This piece joins a palletizing arm's turret to its slewing ring. Angles count from the turret's x axis, radii from the turning axis.

- Below: geared outer ring with a 539.8 mm journal and 18 M16 threads on 500 mm. A fixed ring and its seal surround the journal up to 9 mm under its top. The ring may be fitted at any angle.
- Above: turret foot with 12 M16 threads on 370 mm, the first at 15°, and two 10 mm pins at radius 185, at 0° and 180°. These screws can only come from below, and nothing may stand out under the joint with the ring.
- Stop block at 172°: M16 screws at radius 256 on its centre line and at 298, 46 mm to each side, with two 16 mm spring pins at 271, 56 mm to each side, good for 85 kN each. It brings a 125 kN blow at radius 372.
- Index bar at 6°: two M12 at radius 288, 22 mm to each side.
- A grease way leads to the ring's races. It meets a 6 mm hole in the ring's top at radius 250, midway between two of the ring's screws.
- Cables need 210 mm free in the middle.
- Overturning moment about 8 kN m. 200 a year.

The job is a stiff flat disc with many threads, so it is flame cut from S355 plate, faced, and drilled from both sides. A casting would need a pattern and give nothing more.

The disc is 640 mm across, which leaves metal outside the stop block's threads, and 55 mm thick. That depth buries M16 heads from both sides: those for the ring sink in from above, those for the turret from below. A 540 mm recess, 4 mm deep, centres it on the ring's journal.

The ring's screw circle is turned 13° against the turret. The stop block's inner thread, at radius 256, then falls between two of the ring's screws instead of running into one.

At 8 kN m the most loaded ring screw sees about 4 × 8,000 / (18 × 0.5) = 3.6 kN, little for M16. The 280 mm bore passes the cables with room to spare.

The two 16 mm pins asked for at the stop block do not hold its blow. It passes 122 mm outside the middle between them and twists the block with 125 × 0.122 = 15.3 kN m. That alone puts 15.3 / 0.112 = 137 kN on each pin, which bears 85 kN; the friction under the three screws takes off some 20 kN at best. So the disc is drilled for 20 mm spring pins, good for 140 kN each, at 265, 120 mm to each side. Each sees at most 125 × 0.127 / 0.24 + 125 / 2 = 129 kN. The stop block's designer is asked to bore the block for these pins and to widen its foot to 290 mm, filling the band between radii 235 and 320 so that it doesn't bend. The foot then covers four of the ring's screws, so the block goes on after them.

The blow also turns the disc against the turret with 125 × 0.372 = 46.5 kN m, or 251 kN on the 370 mm circle. Twelve M16 of grade 12.9, drawn to about 139 kN each, hold 250 kN at a friction of 0.15, and the two 10 mm pins take the rest. Grade 8.8 would slip, so these screws must be 12.9.

The part in CadQuery (millimetres):

```python
"""Turntable. Its x axis lies at 13 degrees from the turret's; z counts from the robot's floor, so the underside is at 285 and the joint with the ring at 289."""

import cadquery as cq

CLEAR = {3: 3.4, 4: 4.5, 5: 5.5, 6: 6.6, 8: 9, 10: 11, 12: 13.5, 16: 17.5}
COUNTERBORE = {6: 11, 8: 15, 10: 18, 12: 20, 16: 26}
LEAD_IN = 0.8


def up(z, turn=0):
    return cq.Workplane("XY", origin=(0, 0, z)).transformed(rotate=(0, 0, turn))


def down(z):
    return cq.Workplane(cq.Plane(origin=(0, 0, z), xDir=(1, 0, 0), normal=(0, 0, -1)))


def sunk(thread):
    """Sizes of a counterbored hole for a cap screw."""
    return CLEAR[thread], COUNTERBORE[thread], thread + 1


SLEW_JOURNAL = 540
SLEW_TOP = 289
SLEW_OUTER_BOLTS = (500, 18, 16)
STOP_PIN = (20, 4, 50)  # spring pin, good for 140 kN: diameter, wall, length
INDEX_ANGLE = 6
STOP_ANGLE = 172
TABLE_OD, TABLE_BORE, TABLE_BOTTOM, TABLE_TOP, TABLE_TURN = 640, 280, 285, 340, 13
NECK_BOLTS, NECK_DOWELS = (370, 12, 16), [(185, 0), (-185, 0)]
STOP, INDEX = up(TABLE_TOP, STOP_ANGLE - TABLE_TURN), up(TABLE_TOP, INDEX_ANGLE - TABLE_TURN)
STOP_PIN_DEPTH = 22
STOP_BOLTS, STOP_PINS = [(298, -46), (298, 46), (256, 0)], [(265, -120), (265, 120)]  # the pins stand wide apart, against the twist of the blow
INDEX_BOLTS = [(288, -22), (288, 22)]
RACE_GREASE = up(TABLE_TOP, 280)

# disc with the seat for the slewing ring
part = (
    up(TABLE_BOTTOM)
    .circle(TABLE_OD / 2)
    .circle(TABLE_BORE / 2)
    .extrude(TABLE_TOP - TABLE_BOTTOM)
    .cut(up(TABLE_BOTTOM).circle(SLEW_JOURNAL / 2).extrude(SLEW_TOP - TABLE_BOTTOM))
)
part = part.faces("<Z").edges().chamfer(LEAD_IN)
part = part.faces(">Z").edges(cq.selectors.RadiusNthSelector(-1)).chamfer(LEAD_IN)

# bolt circles of the ring, from above, and of the neck, from below
diameter, count, thread = SLEW_OUTER_BOLTS
part = (
    part.copyWorkplane(up(TABLE_TOP))
    .polarArray(diameter / 2, 180 / count, 360, count)
    .cboreHole(*sunk(thread))
)
diameter, count, thread = NECK_BOLTS
part = (
    part.copyWorkplane(down(SLEW_TOP))
    .polarArray(diameter / 2, 180 / count + TABLE_TURN, 360, count)
    .cboreHole(*sunk(thread))
)
part = part.copyWorkplane(up(TABLE_TOP, -TABLE_TURN)).pushPoints(NECK_DOWELS).hole(10, 15)

# stop block and index
part = part.copyWorkplane(STOP).pushPoints(STOP_BOLTS).hole(16, 33)
part = part.copyWorkplane(STOP).pushPoints(STOP_PINS).hole(STOP_PIN[0], STOP_PIN_DEPTH)
part = part.copyWorkplane(INDEX).pushPoints(INDEX_BOLTS).hole(12, 25)

# way for grease, tapped for a nipple
part = (
    part.copyWorkplane(RACE_GREASE)
    .pushPoints([(SLEW_OUTER_BOLTS[0] / 2, 0)])
    .cboreHole(5, 6, 10, TABLE_TOP - SLEW_TOP + 2)
)

result = part
```
